- Carries a motor's signal connector on top of its aluminium housing.
- Datum: the connector's upright axis and the housing's flat top.
- Housing: 16 mm hole on the axis, through a wall 5.5 mm thick (6.2 mm at the hole's sides, as the inside is round), four M3 threads on a 19.8 mm square, flat land 40 mm wide. Inside, a brake lies 6.5 mm below the wall at the hole; the harness runs over it to the rear.
- Connector: flange 26 mm square with holes on the same square; its tail, 12 mm across, hangs 6 mm below the flange.
- A flat gasket, 0.4 mm when squeezed, lies under the part and another under the connector.
- The harness is already wired: plugs of 6 × 8 mm and 7 × 4.8 mm must pass through.
- The mating plug's nut begins 4.6 mm above the connector's seat. Fingers must turn it above a terminal housing 14 mm high, whose end is 26 mm from the axis.
- Indoors, up to about 90 °C; plugged by hand.
- Yearly number: 3,000.

The nut has to clear 14 mm. With two squeezed gaskets and the 4.6 mm below the nut, a base 9.7 mm high brings it to 15.1 mm.

PA6-GF30 stands the warmth and keeps its shape under the screws. A solid block this high would sink in the mould, so it is cored from below to 2 mm walls and roof. Bosses of 7 mm round the four screw holes run the full height and carry the clamping force straight down.

The footprint is 27 mm square, just over the connector's flange. A tube 15.8 mm across reaches 7 mm below the foot and centres the base in the housing's hole. Its bore narrows from 12.6 mm at the top to 12.0 mm: the connector's tail fits, and so does the larger plug, 10 mm across its corners. The cavity forms the bore, the core everything below.

A 4 mm tube would centre the base too, but would enter the housing's wall by only 3.6 mm. The last 1.9 mm of the hole (2.6 mm at its sides) and its inner edge would stay bare, just where the wires turn and could chafe. The 7 mm tube covers them: it stands 1.1 mm out of the wall (0.4 mm at the hole's sides) and leaves 5.4 mm above the brake, too little for the 6 mm thick plug to turn to the rear. Both plugs must therefore be led through the base and the housing's hole, and out to the rear, before the base is set down.

The model, in build123d:

```python
"""Connector base. Lifts the connector clear of the terminal housing; its tube pilots in the housing and lines the hole right through the wall.

z = 0 is the base's foot, which lies on the squeezed gasket, 0.4 above the housing's flat top.
"""

from math import radians, sin, tan
from build123d import *

DRAFT = 1
BASE_W = 27
BASE_H = 9.7
BASE_R = 3
BASE_WALL, BASE_BOSS_D, BASE_TUBE_ID, BASE_HOLE, BASE_TUBE_L = 2, 7, 12.6, 16, 7
CONNECTOR_HOLES = 19.8
M3_CLEAR = 3.4
HANG = (Align.CENTER, Align.CENTER, Align.MAX)


def slope(angle):
    return tan(radians(angle))


def rounded_path(corners):
    """Each corner as its point, or as the start, middle and end of the arc that rounds it."""
    path = []
    for before, corner, after in zip([corners[-1], *corners], corners, [*corners[1:], corners[0]]):
        p = Vector(*corner[:2])
        if len(corner) == 2:
            path.append([p])
            continue
        a, b = ((Vector(*q[:2]) - p).normalized() for q in (before, after))
        half, r = a.get_angle(b) / 2, corner[2]
        path.append([p + a * r / slope(half), p + (a + b).normalized() * (r / sin(radians(half)) - r), p + b * r / slope(half)])
    return path


def shape_of(corners, plane=Plane.XY):
    path, edges = rounded_path(corners), []
    for here, following in zip(path, [*path[1:], path[0]]):
        if len(here) == 3:
            edges.append(Edge.make_three_point_arc(*here))
        if (here[-1] - following[0]).length > 1e-6:
            edges.append(Edge.make_line(here[-1], following[0]))
    face = Face(Wire(edges))
    return plane * (face if face.normal_at().Z > 0 else -face)


def section(corners):
    """A half section (radius, z) to revolve about z."""
    return shape_of(corners, Plane.XZ)


def core(sketch, depth, draft, floor_r):
    """What a drafted core with a rounded tip leaves free; a negative depth runs toward -z."""
    with BuildPart() as room:
        for face in sketch.faces():
            extrude(face if face.normal_at().Z * depth > 0 else -face, abs(depth), taper=draft)
        fillet(room.edges().group_by(Axis.Z)[-1 if depth > 0 else 0], floor_r)
    return room.part


k, tube, roof = slope(DRAFT), BASE_HOLE / 2 - 0.1, BASE_H - BASE_WALL
with BuildPart() as base:
    with BuildSketch():
        RectangleRounded(BASE_W, BASE_W, BASE_R)
    extrude(amount=BASE_H, taper=DRAFT)
    with BuildSketch() as pockets:
        Rectangle(BASE_W - 2 * BASE_WALL, BASE_W - 2 * BASE_WALL)
        Circle(tube, mode=Mode.SUBTRACT)
        with GridLocations(CONNECTOR_HOLES, CONNECTOR_HOLES, 2, 2):
            Circle(BASE_BOSS_D / 2, mode=Mode.SUBTRACT)
        fillet(pockets.vertices().filter_by(lambda v: max(abs(v.X), abs(v.Y)) > tube + 1), 0.8)
    add(core(pockets.sketch, roof, DRAFT, 0.5), mode=Mode.SUBTRACT)
    revolve(section([(0, 0), (tube, 0), (tube - 0.1, 0.5 - BASE_TUBE_L), (tube - 0.4, -BASE_TUBE_L), (0, -BASE_TUBE_L)]), Axis.Z)
    with Locations((0, 0, BASE_H)):
        Cone(BASE_TUBE_ID / 2 - k * (BASE_H + BASE_TUBE_L), BASE_TUBE_ID / 2, BASE_H + BASE_TUBE_L, align=HANG, mode=Mode.SUBTRACT)
        with GridLocations(CONNECTOR_HOLES, CONNECTOR_HOLES, 2, 2):
            Cone(M3_CLEAR / 2 + k * BASE_H / 2, M3_CLEAR / 2 - k * BASE_H / 2, BASE_H, align=HANG, mode=Mode.SUBTRACT)

result = base.part
```
